Lower half of a pool-floor robot. It collects 1.5 litres of debris, carries the wheels and hangs from the hood when lifted. Datum: floor under the main axle; x across, y along travel, z up, in mm.

- Hood: 3 mm wall landing at z 46; rounded outline 302 wide, y −170 to 169
- Filter frame: unbroken seat at z 60, 14 inside that outline
- Wheels: 85 × 27, inner faces at x ±129; 8 mm axles at z 42.5
- Forks: axes at y −136 and 139; 44 mm discs under z 43.3, 8 mm stems, 4 mm stop pegs at radius 13 (front +x, rear −x), spring teeth at radius 23, 110° round from them; ±20° in 5° clicks
- Latches: 3 mm pins at x ±144.5, y ±67, z 39.3; 57 N together
- Inlet: oval 126 × 35 at y 3; flap clamped by screws at y 28, x 0 and ±44
- Drain flaps: 56 wide, at x ±64, y −148, turned 7°
- Chlorinated water; 50,000 a year

One piece has to hold dirt, wheels and latches in line, so I mould it in ABS with 3 mm walls. Slides form the wheel wells, latch pin holes and drain windows.

The flange carries a 3 mm high rib just inside the hood's wall, which locates the hood. Inside it an upstand rises to z 60 for the filter. The wheel wells would break that seat, so a 2.4 mm wall runs round each one at the same height; a gap there would let dirt past the filter.

The inlet's throat ends 10 mm above the inner floor, and ribs 11 mm high keep settled dirt from sliding to it. Each drain has three windows of 14 × 13 mm.

The axles press into 7.91 mm holes in 14 mm bosses. Each fork gets a socket, a curved slot whose ends stop it at 20°, and an arc with nine moulded notches, so the stops and clicks need no extra pieces in the tray. Paired lugs hold each latch pin on both sides of its hook.

CAD program (build123d, mm):

```python
"""Tray."""

import math
from build123d import *

X, Y, Z = Vector(1, 0, 0), Vector(0, 1, 0), Vector(0, 0, 1)
SIDES = (1, -1)
DRAFT = 1
WALL = 3
BOSS = 6.8
PILOT = 2.3
RIM_Z = 46
RIM = [(x, y, RIM_Z) for x, y in [(0, -170), (40, -169), (76, -165), (106, -156), (130, -139), (144, -113), (150, -81), (151, -46), (151, -10),
                                  (151, 24), (151, 55), (149, 84), (133, 111), (113, 139), (81, 159), (42, 167), (0, 169)]]
WHEEL_D = 85
AXLE_Z = WHEEL_D / 2
AXLE_D = 8
ARCH_Z = 44
WELL_R = 46
WELL_X = 125
FENDER_X = 153
GUIDE_SWING = 20
GUIDES = {"front": (-136, 31), "rear": (139, 29)}  # place and radius of each pocket
STEM_D = 8
SOCKET_Z = 55
STOP_R = 13
STOP_D = 4
STOP_PLAY = 0.15
CLICK = 5
NOTCH_R = 22.3
NOTCH_DEPTH = 0.8
DETENT_AT = 110
LATCH_X = 144.5
LATCH_Z = 39.3
LATCH_Y = 67
LATCH_W = 17.4
TRAY_WALL, FLOOR_Z, FLANGE_Z, UPSTAND_Z = 3, 13, 43.3, 60
TRAY_SIDE = [(38, FLOOR_Z), (31, 14.2), (25.5, 18), (21.3, 23.3), (18.2, 29.5), (15.8, 36.3), (14, FLANGE_Z)]
INLET_L = 126
INLET_W = 35
INLET_Y = 3
NECK_Z = 26
BAR_Y = INLET_Y + 25
BAR_Z = NECK_Z + 1.25
BAR_SPACER = 5.6
BAR_SCREWS = [(x, BAR_Y) for x in (-44, 0, 44)]
DRAIN_AT = (64, -148)
DRAIN_TURN = 7
DRAIN_W = 56
DRAIN_LEAN = 25
DRAIN_PEGS = (-15, 15)
DRAIN_Z = -16
SEAT_X, SEAT_Y, SEAT_WALL = 116, 53.6, 2.4  # the filter's seat round each wheel well


def tan(degrees):
    return math.tan(math.radians(degrees))


def turned(x, y, degrees):
    c, s = math.cos(math.radians(degrees)), math.sin(math.radians(degrees))
    return x * c - y * s, x * s + y * c


def peg(at, d, length, way=Z, draft=DRAFT):
    """A round boss or core pin, d across at its root."""
    root = Plane(at, z_dir=way)
    return Solid.make_cone(d / 2, d / 2 - length * tan(draft), length, root) if draft else Solid.make_cylinder(d / 2, length, root)


def bore(at, d, length, way=Z):
    return peg(at, d, length, way, 0)


def pilot(at, depth, way=Z, d=PILOT):
    """A thread-forming screw's hole with its lead-in."""
    return spun([(0, 0), (d / 2 + 0.35, 0), (d / 2 + 0.04, 0.5), (d / 2 + 0.04 - depth * tan(0.55), depth), (0, depth)]).moved(Plane(at, z_dir=way).location)


def shape(points, r=0):
    """A flat outline with rounded corners; a third number gives a corner its own radius."""
    clockwise = sum(a[0] * b[1] - b[0] * a[1] for a, b in zip(points, points[1:] + points[:1])) < 0
    face = Face(Wire.make_polygon([p[:2] for p in (points[::-1] if clockwise else points)]))
    for x, y, *own in points:
        if radius := own[0] if own else r:
            face = face.fillet_2d(radius, [face.vertices().sort_by_distance((x, y, 0))[0]])
    return face


def oblong(w, l, r=0, x=0, y=0):
    return shape([(x - w / 2, y - l / 2), (x + w / 2, y - l / 2), (x + w / 2, y + l / 2), (x - w / 2, y + l / 2)], r)


def pad(face, start, end, draft=DRAFT, on=Plane.XY):
    """The outline drawn from one height to another, narrowing by the draft on its way."""
    solid = Solid.extrude(face, Z * abs(end - start))
    if draft:
        solid = solid.draft([f for f in solid.faces() if abs(f.normal_at().Z) < 0.5], Plane.XY, draft)
    return (solid if end > start else solid.mirror(Plane.XY)).moved(on.location * Location((0, 0, start)))


def spun(profile):
    """A profile of (radius, z) turned about Z."""
    return Solid.revolve(shape(profile).moved(Plane.XZ.location), 360, Axis.Z)


def sector(r0, r1, start, end):
    """A part of a flat ring, between two angles."""
    arc = lambda r: [turned(r, 0, a) for a in (start, (start + end) / 2, end)]
    inner, outer = arc(r0), arc(r1)
    return Face(Wire([Edge.make_three_point_arc(*outer), Edge.make_line(outer[2], inner[2]), Edge.make_three_point_arc(*inner[::-1]), Edge.make_line(inner[0], outer[0])]))


def both(solid):
    return [solid, solid.mirror(Plane.YZ)]


def inset(half, by, rise=0, z=None):
    """Half a ring moved inward in plan and raised, or laid at the height z."""
    half = [Vector(p) for p in half]
    ways = [X, *(b - a for a, b in zip(half, half[2:])), -X]
    steps = by if isinstance(by, list) else [by] * len(half)
    moved = [p + Vector(-w.Y, w.X, 0).normalized() * step + Z * rise for p, w, step in zip(half, ways, steps)]
    return moved if z is None else [Vector(p.X, p.Y, z) for p in moved]


def half_ring(half):
    half = [Vector(p) for p in half]
    return Edge.make_spline(half, [X * half[1].X, X * -half[-2].X], parameters=list(range(len(half))), scale=False)


def ring(half):
    return Wire(both(half_ring(half)))


def sewn(faces):
    solid = Solid(Shell(faces)).fix()
    return solid if solid.volume > 0 else Solid(solid.wrapped.Reversed())


def ring_body(*bands):
    """A solid through half rings and their mirror images. A band of more than two rings is smooth; bands meet in creases."""
    faces = [Face(ring(bands[0][0])), Face(ring(bands[-1][-1]))]
    for band in bands:
        if max(Vector(p).Z for r in band for p in r) - min(Vector(p).Z for r in band for p in r) < 1e-6:
            outer, inner = sorted(band, key=lambda r: Vector(r[0]).Y)
            faces.append(Face(ring(outer), [ring(inner)]))
        else:
            faces += both(Shell.make_loft([Wire([half_ring(r)]) for r in band], ruled=len(band) == 2).face())
    return sewn(faces)


def steps(rings):
    return list(zip(rings, rings[1:]))


def arch(r, bottom):
    """A wheel arch in (y, z), its legs spread for draft."""
    y, z = turned(r, 0, 2)
    foot = y + (ARCH_Z + z - bottom) * tan(2)
    return Face(Wire([Edge.make_three_point_arc((y, ARCH_Z + z), (0, ARCH_Z + r), (-y, ARCH_Z + z)),
                      *Wire.make_polygon([(-y, ARCH_Z + z), (-foot, bottom), (foot, bottom), (y, ARCH_Z + z)], False).edges()]))


def leaning(face, x0, x1, lean0=0, lean1=0, taper=0):
    """An outline in (y, z) drawn along x between two faces that lean outward going up, by so many degrees."""
    x = lambda x, lean, z: x + (z - ARCH_Z) * tan(lean)
    between = shape([(x(x0, lean0, 0), 0), (x(x1, lean1, 0), 0), (x(x1, lean1, 120), 120), (x(x0, lean0, 120), 120)])
    return pad(face, x1 + 5, x0 - 5, taper, Plane.YZ).intersect(pad(between, -100, 100, 0, Plane.XZ)).solid()


def level(by, z):
    return inset(RIM, by, z=z)


def oval(l, w, z, y=INLET_Y):
    return Wire.make_ellipse(l / 2, w / 2, Plane((0, y, z)))


def neck(wall, past=0):
    """The inlet's throat, or the body that lies so far round it."""
    size = lambda z: (INLET_L + 2 * wall - (z - FLOOR_Z) * 0.5, INLET_W + 2 * wall - (z - FLOOR_Z) * 0.45, z)
    return Solid.make_loft([oval(*size(FLOOR_Z - 1)), oval(*size(NECK_Z + past))], True)


def wheel_well(wall, bottom=0, to=165):
    return leaning(arch(WELL_R + wall + (to - 140) * tan(0.6), bottom), WELL_X - wall, to, DRAFT, -DRAFT, 0.6)


def guide_place(y):
    """Each fork trails toward its own end of the robot."""
    return Location((0, y, 0), (0, 0, 180 * (y > 0)))


def guide_pocket(y, r, wall):
    return peg((0, y, 0), 2 * (r + wall + 0.6), FLANGE_Z + wall * 0.9)


def drain_place(side):
    """The drain flap's own frame: on the flange's underside, its seat at y = 0."""
    return Location((side * DRAIN_AT[0], DRAIN_AT[1], FLANGE_Z), (0, 0, side * DRAIN_TURN))


def drain_slope(wall):
    """The top and the foot of the drain's seat in (y, z), or of the face so far behind it."""
    deep = 36
    return (wall * 1.05, wall * 0.9), (wall * 1.05 + (deep + wall) * tan(DRAIN_LEAN), -deep)


def drain_seat(side, wall):
    top, foot = drain_slope(wall)
    profile = shape([top, foot, (-12 - wall, foot[1]), (-12 - wall, top[1])])
    ends = pad(oblong(DRAIN_W + 2 * wall + 3.4, 80), foot[1], 5, 1.5)
    return pad(profile, -40, 40, 0, Plane.YZ).intersect(ends).solid().moved(drain_place(side))


def drain_windows(side):
    return [pad(oblong(14, 13, 2, x, DRAIN_Z), 14, -16, 0.7,
                Plane.XZ).moved(Location((side * DRAIN_AT[0] + x * 0.01, DRAIN_AT[1] + 1 + side * x * tan(DRAIN_TURN), FLANGE_Z))) for x in (-17, 0, 17)]


def filter_seat():
    """The upstand runs on round a wheel well, so that the filter's frame lies on it without a break."""
    u = lambda more: oblong(50 + more, 2 * (SEAT_Y + more), 0, SEAT_X + 25 - more / 2)
    return pad(u(SEAT_WALL), UPSTAND_Z, FLOOR_Z, -0.55).cut(pad(u(0), UPSTAND_Z + 0.1, FLOOR_Z - 1, 0.55), pad(oblong(60, 140, 0, 170), FLOOR_Z - 1, UPSTAND_Z + 1, 0))


def tray_room(wall):
    """What the tray holds, or the body that reaches into its walls."""
    side = [level(by + wall * share, z + wall * math.sqrt(1 - share ** 2)) for (by, z), share in zip(TRAY_SIDE, (0, 0.4, 0.8, 0.95, 0.99, 0.995, 1))]
    room = ring_body(side, [side[-1], level(TRAY_SIDE[-1][0] + wall - 0.4 * wall / TRAY_WALL + (TRAY_WALL - wall) * 0.2, UPSTAND_Z + 1)])
    return room.cut(*both(wheel_well(wall)), neck(wall, 0), *(guide_pocket(y, r, wall) for y, r in GUIDES.values()), *(drain_seat(s, wall) for s in SIDES))


def latch_lugs():
    lug = shape([(134, FLANGE_Z + 1), (134, LATCH_Z - 3.6), (LATCH_X + 3.6, LATCH_Z - 3.6, 3.4), (LATCH_X + 3.8, FLANGE_Z + 1)])
    places = [e * LATCH_Y + s * (LATCH_W / 2 + 1.9) for e in SIDES for s in SIDES]
    return [c for y in places for c in both(pad(lug, y - 2, y + 2, 0, Plane.XZ).intersect(pad(oblong(30, 3.2, 0, 142, -y), FLANGE_Z + 1, 30, 1.5)).solid())]


def latch_pin_holes():
    return [c for e in SIDES for c in both(bore((LATCH_X, e * (LATCH_Y - 13), LATCH_Z), 2.94, 26, Y * e))]


def steering_slot(y):
    """The arc in which a fork's peg swings, with play at its sides; its ends are the stops."""
    swing = GUIDE_SWING - math.degrees((STOP_PLAY - 0.02) / STOP_R)
    ends = [turned(STOP_R, 0, a) for a in (-swing, 0, swing)]
    return Face(Wire([Edge.make_three_point_arc(*ends)]).offset_2d(STOP_D / 2 + STOP_PLAY)).moved(guide_place(y))


def detent_vee(r):
    """A right-angled tooth or notch whose point lies on +x at that radius."""
    return [(r - 1.5, -1.5), (r - 0.15, -0.15), (r - 0.15, 0.15), (r - 1.5, 1.5)]


def steering_notches(y):
    """An arc under the pocket's roof with a notch for each setting, and a lead-in for the fork's finger."""
    arc = spun([(NOTCH_R, FLANGE_Z + 1), (NOTCH_R, FORK_Z + 1.2), (NOTCH_R + 1.2, FORK_Z), (NOTCH_R + 2.6, FORK_Z), (NOTCH_R + 2.7, FLANGE_Z + 1)])
    arc = arc.intersect(pad(sector(15, 30, DETENT_AT - GUIDE_SWING - CLICK, DETENT_AT + GUIDE_SWING + CLICK), FLANGE_Z + 2, FORK_Z - 1)).solid()
    notch = pad(shape(detent_vee(NOTCH_R + NOTCH_DEPTH)), FORK_Z - 1, FLANGE_Z, 0)
    for a in range(-GUIDE_SWING, GUIDE_SWING + 1, CLICK):
        arc = arc.cut(notch.rotate(Axis.Z, DETENT_AT + a))
    return arc.moved(guide_place(y))


FORK_Z = FLANGE_Z - 3.3

by = TRAY_SIDE[-1][0]
top = [(by, FLANGE_Z), (0.36, FLANGE_Z), (0.3, RIM_Z), (3.4, RIM_Z), (3.6, RIM_Z + 3), (5.3, RIM_Z + 3), (5.5, RIM_Z), (by - 0.2, RIM_Z), (by + 0.1, UPSTAND_Z)]
with BuildPart() as tray:
    add(ring_body([level(*row) for row in TRAY_SIDE], *steps([level(*row) for row in top])))
    add(both(wheel_well(TRAY_WALL - 0.2, RIM_Z - 1, FENDER_X - WALL - 0.4)) + latch_lugs())
    add(tray_room(TRAY_WALL).cut(*both(filter_seat())), mode=Mode.SUBTRACT)
    add([*both(wheel_well(0)), neck(0, 1), *(guide_pocket(y, r, 0) for y, r in GUIDES.values()), *(drain_seat(s, 0) for s in SIDES)], mode=Mode.SUBTRACT)
    add([w for s in SIDES for w in drain_windows(s)], mode=Mode.SUBTRACT)
    # axle bosses, steering sockets, the inlet flap's shelf and the drain flaps' pegs
    add(both(peg((WELL_X - 1, 0, AXLE_Z), 14, 9, X)) + [peg((0, y, RIM_Z - 1), 14, SOCKET_Z - RIM_Z + 1) for y, _ in GUIDES.values()])
    add([steering_notches(y) for y, _ in GUIDES.values()])
    shelf = FLOOR_Z + TRAY_WALL - 1
    add([pad(oblong(124, 2.2, 1, 0, BAR_Y), shelf, NECK_Z)] + [peg((x, y, shelf), BOSS + 0.4, NECK_Z - shelf) for x, y in BAR_SCREWS])
    add([peg((x, y, NECK_Z), BAR_SPACER, BAR_Z - NECK_Z) for x, y in BAR_SCREWS])
    add([pilot((x, y, BAR_Z), BAR_Z - shelf - 1, -Z) for x, y in BAR_SCREWS], mode=Mode.SUBTRACT)
    add([peg((x, -6.5, 1), 3.6, 7.5, -Z, 0.55).moved(drain_place(s)) for s in SIDES for x in DRAIN_PEGS])
    # ribs that stiffen the floor and keep settled dirt from sliding to the inlet
    ribs = [oblong(2.2, 196, 1, s * x, -4) for s in SIDES for x in (76, 100)] + [oblong(200, 2.2, 1, 0, y) for y in (-92, -52, 56, 88)]
    add([pad(rib, shelf, shelf + 12) for rib in ribs])
    # the two dotted strips behind the inlet, moulded with the floor
    edge = lambda x: INLET_Y + INLET_W / 2 * math.sqrt(1 - (2 * x / INLET_L) ** 2)
    strip = shape([(4, edge(4) + 1.5, 1.5), (30, edge(30) + 1.5), (58, edge(58) + 3, 1), (58, 24, 2), (52, 31, 2), (4, 31, 3)])
    add(both(pad(strip, FLOOR_Z + 1, FLOOR_Z - 0.5, 3)))
    add([bore((s * x, edge(x) + 4.4, FLOOR_Z - 1), 1.6, 2.2) for s in SIDES for x in (7 + 3.4 * k for k in range(15))], mode=Mode.SUBTRACT)
    add(both(bore((WELL_X - 5, 0, AXLE_Z), AXLE_D - 0.09, 15, X)) + latch_pin_holes()
        + [bore((0, y, FLANGE_Z - 1), STEM_D + 0.4, 15) for y, _ in GUIDES.values()]
        + [pad(steering_slot(y), FLANGE_Z - 1, RIM_Z + 1, 0) for y, _ in GUIDES.values()], mode=Mode.SUBTRACT)

result = tray.part
```
